This arm links a welding robot's shoulder to its elbow, swings from 65° back to 85° forward and takes 13.6 kNm in peaks from its drive; 1,200 are needed a year. From the shoulder axis, with y to the robot's left and z up the arm, the shoulder gearbox (270 mm spigot, twelve M16 threads on 212 mm, 10 mm dowel) ends at y −60, the elbow gearbox (236 mm, twelve on 190 mm, same dowel) at y −195, z 1,075, and a balancer's ear, 44 mm wide and 52 mm in radius on a shaft stepped 60 and 40 mm, pulls up to 42 kN at x −210, y −245, z −44. Noses 212 mm from the shoulder and 202 mm from the elbow end both joints' travel against bought buffers, 46 × 44 × 34 mm with M12 screws, and a 24 mm cable runs inside from joint to joint. An 8 mm gauge sets each joint's zero in a reamed hole, at x 0, z 202 and at x −76, z 903. The far side carries two hose guides with M12 studs, at x 81, z 379 and 528, and a sheet cover over each joint, with four M6 screws on 266 mm.

A hollow section gives the stiffness and hides the cable, which makes this a cored casting: ductile iron, cast on its side and milled from both sides.

At mid height the section is about 304 mm deep and 146 mm wide, with walls of 13 mm front and rear and 9 mm at the sides. Its section modulus is near 590 cm³. With the arm 85° forward, the balancer's 42 kN on a lever of 210 mm adds 8.8 kNm to the drive's 13.6, and the 22.4 kNm give at most about 38 MPa. Two windows support the core; they lie near the middle of the depth, where fore-and-aft bending strains the wall least.

The arm is deepest at y −245, the balancer's own plane, so the 42 kN pull enters within 20 mm of the section's middle. The ear runs in a fork with 30 mm cheeks. Over the full round of the arm's hub it would turn only 1 mm clear (215 − 52 − 162 mm), and both faces are left as cast, which can vary by more than that. Between the cheeks the hub therefore has a flat, 3 mm deep and 159 mm from the shoulder axis, which the fork's core forms. It gives the ear 4 mm (215 − 52 − 159 mm), more than the two castings can stray together, about 2 mm at the hub and 1.4 mm at the ear; the hub's wall there is still nearly 10 mm thick.

Behind each gearbox a well opens to the far side and ends in a 35 mm floor, through which the M16 screws are tightened. The dowel holes are slots, because the spigot already centres. Between each pair of buffers stands a cast block that takes the blow, so the buffers' screws don't shear.

The model, in CadQuery:

```python
"""Lower arm. Hollow arm with a screw well behind each gearbox, two core windows and the seats and abutments of the dampers."""

import math
import cadquery as cq

SHOULDER = (320, 780)
LOWER_ARM = 1075
STOCK = 3
DRAFT = 2
LEAD_IN = 0.8
SLIP = 0.04
PILOT_PLAY = 0.12
PITCH = {3: 0.5, 4: 0.7, 5: 0.8, 6: 1, 8: 1.25, 10: 1.5, 12: 1.75, 16: 2, 20: 2.5, 24: 3}
CLEARANCE = {3: 3.4, 4: 4.5, 5: 5.5, 6: 6.6, 8: 9, 10: 11, 12: 13.5, 16: 17.5, 20: 24, 24: 30}
CLAMP_HOLE = 7  # the castings are screwed to the machine's table through these
DOWEL = (10, 24)
DOWEL_SLOT = (1.5, SLIP / 2)  # how much longer and wider a slot is than its dowel
SYNC_D, SYNC_DEPTH = 8, 6
SYNC_2 = (0, 202)
SYNC_3 = (-76, -172)
TRUNNION = (-395, 630)
BALANCER_Y = -245
CRANK = 215
EAR_GAP = 64
EAR_CHEEK_R, EAR_CHEEK_T, EAR_SPACER_L, EAR_SHAFT = 46, 30, 15, (50, 60)
EAR_RELIEF = (159, 56)  # the hub's flat between the cheeks: its distance from the shoulder axis, and its width
ARM_ROWS = [(-160, -160, 160, -318, -135, 5), (20, -160, 164, -318, -135, 5), (190, -148, 196, -318, -138, 4.5), (340, -134, 184, -316, -152, 4),
            (500, -138, 166, -314, -168, 4), (740, -156, 150, -318, -174, 4), (930, -166, 140, -320, -174, 4.5), (1050, -162, 150, -320, -174, 5), (1232, -160, 154, -320, -174, 5)]
ARM_MID, ARM_WALL, ARM_FAR = -245, 9, -322
HUB_2_Y, HUB_3_Y, HUB_FLOOR = -60, -195, 35
HUB_WELL = [(0, -335), (124, -335), (124, -304), (150, -294, 10)]
HUB_COVER_PCD = 266
HUB_CABLE_D = 50
ARM_WINDOWS, ARM_WINDOW = [(-6, 455), (-12, 700)], (68, 96)
ARM_BOSSES, ARM_GUIDE_Y = [(81, 379), (81, 528)], -318
DAMPER = (46, 44, 34)
# the cast block between two dampers, which takes their blow
ABUTMENT_2 = dict(half=33, z=208, seat_y=-104, top_y=-72)
ABUTMENT_3 = dict(half=15, z=878, seat_y=-172, top_y=-140)
REDUCER_2 = dict(out_d=270, out_pcd=212, out_count=12)
REDUCER_3 = dict(out_d=236, out_pcd=190, out_count=12)
EAR_BEARING = (40, 80, 28)


class Side:
    """A plane square to x, y or z that looks out along sign. A point on it is given by its two other coordinates."""

    def __init__(self, axis, sign, level):
        self.axis, self.sign, self.level = axis, sign, level

    def plane(self, at=(0, 0)):
        origin = (*at[:self.axis], self.level, *at[self.axis:2])
        normal = tuple(self.sign if k == self.axis else 0 for k in range(3))
        return cq.Plane(origin, (0, 1, 0) if self.axis == 0 else (1, 0, 0), normal)

    def sunk(self, depth):
        return Side(self.axis, self.sign, self.level - self.sign * depth)


def rear(x): return Side(0, -1, x)


def left(y): return Side(1, 1, y)


def right(y): return Side(1, -1, y)


def top(z): return Side(2, 1, z)


def polar(radius, angle, about=(0, 0)):
    return about[0] + radius * math.cos(math.radians(angle)), about[1] + radius * math.sin(math.radians(angle))


def bearing_of(a, b):
    return math.degrees(math.atan2(b[1] - a[1], b[0] - a[0]))


def circle_of(pcd, count, about=(0, 0)):
    """A bolt circle; it straddles the first axis."""
    return [polar(pcd / 2, 180 / count + 360 * k / count, about) for k in range(count)]


def shifted(points, by):
    return [(p[0] + by[0], p[1] + by[1], *p[2:]) for p in points]


def corners(points):
    """An outline through corners (u, v, radius), as runs (start, end) and arcs (start, middle, end)."""
    turns = []
    for before, here, after in zip([points[-1], *points], points, [*points[1:], points[0]]):
        p, radius = complex(*here[:2]), here[2] if len(here) > 2 else 0
        a, b = [(way := complex(*q[:2]) - p) / abs(way) for q in (before, after)]
        half = math.acos(max(-1, min(1, (a / b).real))) / 2
        back = radius / math.tan(half)
        turns.append([p + a * back, p + (a + b) / abs(a + b) * radius * (1 / math.sin(half) - 1), p + b * back] if radius else [p])
    return joined(turns)


def belt(circles):
    """An outline drawn taut round circles (u, v, radius), listed anticlockwise."""
    discs, turns = [(complex(u, v), r) for u, v, r in circles], []
    normals = [math.atan2((q - p).imag, (q - p).real) - math.acos((r - s) / abs(q - p)) for (p, r), (q, s) in zip(discs, discs[1:] + discs[:1])]
    for (p, r), a, b in zip(discs, normals[-1:] + normals, normals):
        turns.append([p + r * complex(math.cos(t), math.sin(t)) for t in (a, a + (b - a) % math.tau / 2, b)])
    return joined(turns)


def joined(turns):
    runs = []
    for turn, following in zip(turns, turns[1:] + turns[:1]):
        runs += [turn] * (len(turn) == 3) + [[turn[-1], following[0]]] * (abs(turn[-1] - following[0]) > 1e-6)
    return [[(p.real, p.imag) for p in run] for run in runs]


def oblong(u0, u1, v0, v1, radius=0):
    return corners([(u0, v0, radius), (u1, v0, radius), (u1, v1, radius), (u0, v1, radius)])


def slot(at, width, height):
    return oblong(at[0] - width / 2, at[0] + width / 2, at[1] - height / 2, at[1] + height / 2, min(width, height) / 2)


def sketch(y, outline):
    """An outline in x and z, drawn at y."""
    drawing = cq.Workplane("XZ", origin=(0, y, 0)).moveTo(*outline[0][0])
    for run in outline:
        drawing = drawing.lineTo(*run[1]) if len(run) == 2 else drawing.threePointArc(run[1], run[2])
    return drawing.close()


def slab(side, outline, height, edge=0, draft=0, both=False):
    """An outline raised from a left or right side, with draft and a rounded far edge (or both edges)."""
    solid = sketch(side.level, outline).extrude(-side.sign * height, taper=draft)
    if edge:
        far = ">Y" if side.sign > 0 else "<Y"
        solid = solid.faces("|Y" if both else far).edges().fillet(edge)
    return solid.val()


def spun(side, profile, at=(0, 0), seam=0):
    """A body of revolution about the side's normal, from corners (radius, height, corner radius)."""
    solid = sketch(0, corners(profile)).revolve(360, (0, 0, 0), (0, 1, 0)).val()
    return solid.moved(cq.Location(side.plane(at)) * cq.Location((0, 0, 0), (0, 0, 1), seam))


def rod(side, at, d, length):
    return cq.Workplane(side.plane(at)).circle(d / 2).extrude(length).val()


def boss(side, at, d, height, edge=3):
    """A cast boss with draft; d is its diameter at the top."""
    return spun(side, [(0, 0), (d / 2 + height * math.tan(math.radians(DRAFT)), 0), (d / 2, height, edge), (0, height)], at)


def cut(body, solids):
    return body.cut(body.newObject(solids), clean=False)


def section(x, y0, y1, z0, z1, power, mid):
    """A superellipse across x, widest at mid, from where both halves lean in by twice the draft."""
    y, half, edges = (y0 + y1) / 2, (y1 - y0) / 2, []
    for high in (z1 - mid, z0 - mid):
        lean = min(math.tan(math.radians(2 * DRAFT)) * abs(high), 0.6 * half)
        turns = [k * math.pi / 400 for k in range(401)]
        rise = [math.sin(t) ** (2 / power) if 0 < k < 400 else 0 for k, t in enumerate(turns)]
        fine = [cq.Vector(x, y + (half - lean * r) * math.copysign(abs(math.cos(t)) ** (2 / power), math.cos(t)), mid + high * r) for t, r in zip(turns, rise)]
        run = [0]
        for a, b in zip(fine, fine[1:]):
            run.append(run[-1] + (b - a).Length)
        points = [fine[0]]
        for k in range(1, 12):
            s = run[-1] * k / 12
            i = sum(r <= s for r in run) - 1
            points.append(fine[i] + (fine[i + 1] - fine[i]) * ((s - run[i]) / (run[i + 1] - run[i])))
        points.append(fine[-1])
        ways = [cq.Vector(0, -lean, way * high).normalized() * (run[-1] / 12) for way in (1, -1)]
        edges.append(cq.Edge.makeSpline(points, tangents=ways, parameters=[float(k) for k in range(13)], scale=False))
    return cq.Wire.assembleEdges(edges)


def barrel_end(row, depth):
    """Rows that close a link round its joint."""
    x, y0, y1, z0, z1, power, mid = row
    y, rows = (y0 + y1) / 2, []
    for f in (0.12, 0.2, 0.3, 0.4, 0.5, 0.6, 0.7, 0.8, 0.87, 0.93, 0.97, 0.99, 1):
        g = 1 - (1 - f) ** 4 * 1.3
        rows.append((x + depth * (1 - math.sqrt(1 - f * f)), y + (y0 - y) * f, y + (y1 - y) * f, mid + (z0 - mid) * g, mid + (z1 - mid) * g, power, mid))
    return rows


def lofted(plane, rows, mid, start=0, end=0, count=30):
    """A smooth link along the plane's x through rows, resampled at even steps; start and end are the radii of its barrels."""
    rows = [(*row, mid) for row in rows]
    rows = (barrel_end(rows[0], start) if start else rows[:1]) + rows[1:-1] + (barrel_end(rows[-1], -end)[::-1] if end else rows[-1:])
    steps = [math.hypot(b[0] - a[0], max(abs(v - u) for u, v in zip(a[1:5], b[1:5]))) for a, b in zip(rows, rows[1:])]
    rates = [[(v - u) / h for u, v in zip(a, b)] for a, b, h in zip(rows, rows[1:], steps)]
    slopes = [rates[0], *([2 * p * q / (p + q) if p * q > 0 else 0 for p, q in zip(a, b)] for a, b in zip(rates, rates[1:])), rates[-1]]
    wires = []
    for i in range(count):
        s, k = i * sum(steps) / (count - 1), 0
        while k < len(steps) - 1 and s > steps[k]:
            s, k = s - steps[k], k + 1
        t, h = s / steps[k], steps[k]
        wire = section(*((1 + 2 * t) * (1 - t) ** 2 * a + t * (1 - t) ** 2 * h * p + t * t * (3 - 2 * t) * b + t * t * (t - 1) * h * q
                         for a, b, p, q in zip(rows[k], rows[k + 1], slopes[k], slopes[k + 1])))
        wires.append(wire.moved(cq.Location(plane)))
    return cq.Solid.makeLoft(wires)


def holes(side, points, profile):
    return [spun(side, profile, at) for at in points]


def face_off(side, points, d, stock=STOCK + 1):
    """Round machined faces on the side's level."""
    return [rod(side, at, d, stock) for at in points]


def bore(side, at, d, depth, lead=LEAD_IN):
    """A flat-bottomed seat with a lead-in chamfer."""
    return holes(side, [at], [(0, 0), (d / 2 + lead, 0), (d / 2, -lead), (d / 2, -depth), (0, -depth)])


def pocket(side, outline, depth):
    return [slab(side.sunk(depth), outline, depth)]


def drill(side, points, d, depth):
    return holes(side, points, [(0, 0), (d / 2, 0), (d / 2, -depth), (0, -depth - 0.3 * d)])


def ream(side, points, d, depth):
    core = d - 0.15
    return holes(side, points, [(0, 0), (d / 2, 0), (d / 2, -depth), (core / 2, -depth), (core / 2, -depth - 0.5), (0, -depth - 0.5 - 0.3 * core)])


def tap(side, points, size, depth):
    """Tapped holes: the thread at its major diameter, and the tap drill two pitches deeper."""
    core, deep = round(size - PITCH[size], 1), depth + 2 * PITCH[size]
    return holes(side, points, [(0, 0), (size / 2, 0), (size / 2, -depth), (core / 2, -depth), (core / 2, -deep), (0, -deep - 0.3 * core)])


def dowel_slot(at, toward, d):
    """The outline of a slot that points at the other close fit, so that the distance of the two may differ between the pieces."""
    turn = bearing_of(at, toward)
    return [[polar(math.hypot(*p), bearing_of(CENTRE, p) + turn, at) for p in run] for run in slot(CENTRE, *(d + more for more in DOWEL_SLOT))]


def output_holes(reducer, about=(0, 0)):
    return circle_of(reducer["out_pcd"], reducer["out_count"], about)


def output_dowel(reducer, about=(0, 0)):
    return [polar(reducer["out_pcd"] / 2, 0, about)]


CENTRE = (0, 0)
ELBOW = (0, LOWER_ARM)
CRANK_ANGLE = bearing_of(SHOULDER, TRUNNION)  # the springs pull through axis 2 when the arm is upright
EAR_AT = polar(CRANK, CRANK_ANGLE)
EAR_CHEEKS = [left(BALANCER_Y + EAR_GAP / 2 + EAR_CHEEK_T), right(BALANCER_Y - EAR_GAP / 2 - EAR_CHEEK_T)]
EAR_SEAT_Y, EAR_SCREW_AT = BALANCER_Y + EAR_BEARING[2] / 2 + EAR_SPACER_L, (EAR_CHEEKS[1].level + EAR_CHEEK_T / 2, EAR_AT[1])
DAMPERS_2, DAMPERS_3 = [[(way * (block["half"] + DAMPER[0] / 2), block["z"]) for way in (-1, 1)] for block in (ABUTMENT_2, ABUTMENT_3)]
ARM_EARTH = polar(REDUCER_3["out_pcd"] / 2, 90, ELBOW)

ARM_PLANE = cq.Plane.named("ZX")


def lower_arm_body():
    body = (
        cq.Workplane(obj=lofted(ARM_PLANE, ARM_ROWS, ARM_MID, 160, 157, 40))
        .union(spun(left(0), [(0, ARM_FAR - STOCK), (146, ARM_FAR - STOCK), (162, -296, 20), (162, -130, 30), (152, HUB_2_Y + 4), (0, HUB_2_Y + 4)], seam=-90))
        .union(spun(left(0), [(0, ARM_FAR - STOCK), (146, ARM_FAR - STOCK), (165, -296, 20), (165, -180), (0, -180)], ELBOW, seam=90))
        .union(slab(left(-190), corners([(-96, 110, 20), (130, 110, 20), (140, 280, 24), (-84, 290, 24)]), ABUTMENT_2["seat_y"] + STOCK + 190, 10, 6))
        .union(slab(left(-200), oblong(-88, 68, 842, 915, 16), ABUTMENT_3["seat_y"] + STOCK + 200, 2, DRAFT))
    )
    for block in (ABUTMENT_2, ABUTMENT_3):
        half, z, seat, high = block.values()
        body = body.union(slab(left(seat - 5), oblong(-half - STOCK - 1, half + STOCK + 1, z - 29, z + DAMPER[1] / 2, 4), high - seat + 5, 2, DRAFT))
    for cheek in EAR_CHEEKS:  # fork for the balancer's ear
        body = body.union(slab(cheek.sunk(EAR_CHEEK_T), belt([(*EAR_AT, EAR_CHEEK_R), (*polar(80, CRANK_ANGLE), 76)]), EAR_CHEEK_T, 4, both=True))
    body = body.union(boss(right(EAR_SEAT_Y + 8), EAR_AT, EAR_SHAFT[0] + 2, 8 + STOCK, 1))
    guides = [boss(side, at, 24, height) for at in ARM_BOSSES for side, height in ((left(ARM_MID), 92 - (at[1] - 379) / 10), (right(ARM_MID), ARM_MID - ARM_GUIDE_Y))]
    body = body.union(body.newObject(guides))
    return body.union(body.newObject([boss(left(-200), (-x, z), 24, 47 - (z - ARM_BOSSES[0][1]) / 10) for x, z in ARM_BOSSES]))


def lower_arm_room():
    rows = [(z, x0 + ARM_WALL + 4, x1 - ARM_WALL - 4, y0 + ARM_WALL, y1 - ARM_WALL, n) for z, x0, x1, y0, y1, n in ARM_ROWS[1:-1]]
    inside = cq.Workplane(obj=lofted(ARM_PLANE, rows, ARM_MID, count=14))
    inside = cut(inside, [rod(left(-340), CENTRE, 318, 300), rod(left(-340), ELBOW, 318, 300), rod(left(-212), ELBOW, 480, 100)])
    inside = cut(inside, [rod(left(-340), at, 26, 300) for at in ARM_BOSSES])
    hubs = [spun(left(0), [*HUB_WELL, (floor, y - HUB_FLOOR - STOCK, 10), (72, y - HUB_FLOOR - STOCK, 4), (66, y - 12, 8), (0, y - 12)], at)
            for at, y, floor in ((CENTRE, HUB_2_Y, 145), (ELBOW, HUB_3_Y, 148))]
    ways = [rod(top(z), (0, -268), HUB_CABLE_D, 90) for z in (90, LOWER_ARM - 180)]
    flat, width = EAR_RELIEF  # keeps the hub clear of the balancer's ear
    relief = slab(left(BALANCER_Y - width / 2), oblong(flat, flat + 12, -45, 45), width, 2, both=True).rotate((0, 0, 0), (0, 1, 0), -CRANK_ANGLE)
    return [inside.val(), relief, rod(left(HUB_3_Y + 4 + STOCK), ELBOW, 352, 24), *hubs, *ways, *(slab(left(-210), slot(at, *ARM_WINDOW), 70) for at in ARM_WINDOWS)]


machining = [face_off(left(HUB_3_Y + 4), [ELBOW], 346)]
for at, y, reducer, well in ((CENTRE, HUB_2_Y, REDUCER_2, 244), (ELBOW, HUB_3_Y, REDUCER_3, 224)):
    machining += [
        bore(left(y + 4), at, reducer["out_d"] + PILOT_PLAY, 4),
        face_off(right(ARM_FAR), [at], 304),
        face_off(right(y - HUB_FLOOR), [at], well),
        drill(left(y), output_holes(reducer, at), CLEARANCE[16], HUB_FLOOR),
        pocket(left(y), dowel_slot(*output_dowel(reducer, at), at, DOWEL[0]), 13),
        tap(right(ARM_FAR), circle_of(HUB_COVER_PCD, 4, at), 6, 13),
    ]
for block, dampers, (x0, x1, z0, z1) in ((ABUTMENT_2, DAMPERS_2, (-104, 150, 162, 296)), (ABUTMENT_3, DAMPERS_3, (-100, 80, 830, 925))):
    for a, b in ((x0, -block["half"]), (block["half"], x1)):
        machining.append(pocket(left(block["top_y"]), oblong(a, b, z0, z1, 12), block["top_y"] - block["seat_y"]))
    machining.append(tap(left(block["seat_y"]), dampers, 12, 22))
machining += [
    ream(left(ABUTMENT_2["top_y"]), [SYNC_2], SYNC_D, 2 * SYNC_DEPTH),
    ream(left(ABUTMENT_3["seat_y"]), shifted([SYNC_3], ELBOW), SYNC_D, SYNC_DEPTH),
    bore(EAR_CHEEKS[1], EAR_AT, EAR_SHAFT[1], EAR_CHEEK_T + 1),
    face_off(right(EAR_SEAT_Y), [EAR_AT], EAR_SHAFT[1] - 2),  # through the outer cheek's bore
    bore(EAR_CHEEKS[0], EAR_AT, EAR_BEARING[0], EAR_CHEEKS[0].level - EAR_SEAT_Y + 1),
    tap(rear(EAR_AT[0] - EAR_CHEEK_R), [EAR_SCREW_AT], 8, 20),
]
for side in (left(-152), right(ARM_GUIDE_Y)):
    machining.append(drill(side, ARM_BOSSES, CLAMP_HOLE, 85))
machining += [
    tap(right(ARM_GUIDE_Y), ARM_BOSSES, 12, 17),
    tap(right(HUB_3_Y - HUB_FLOOR), [ARM_EARTH], 6, 14),
]

arm = cut(lower_arm_body(), lower_arm_room())
for solids in machining:
    arm = cut(arm, solids)

result = arm
```
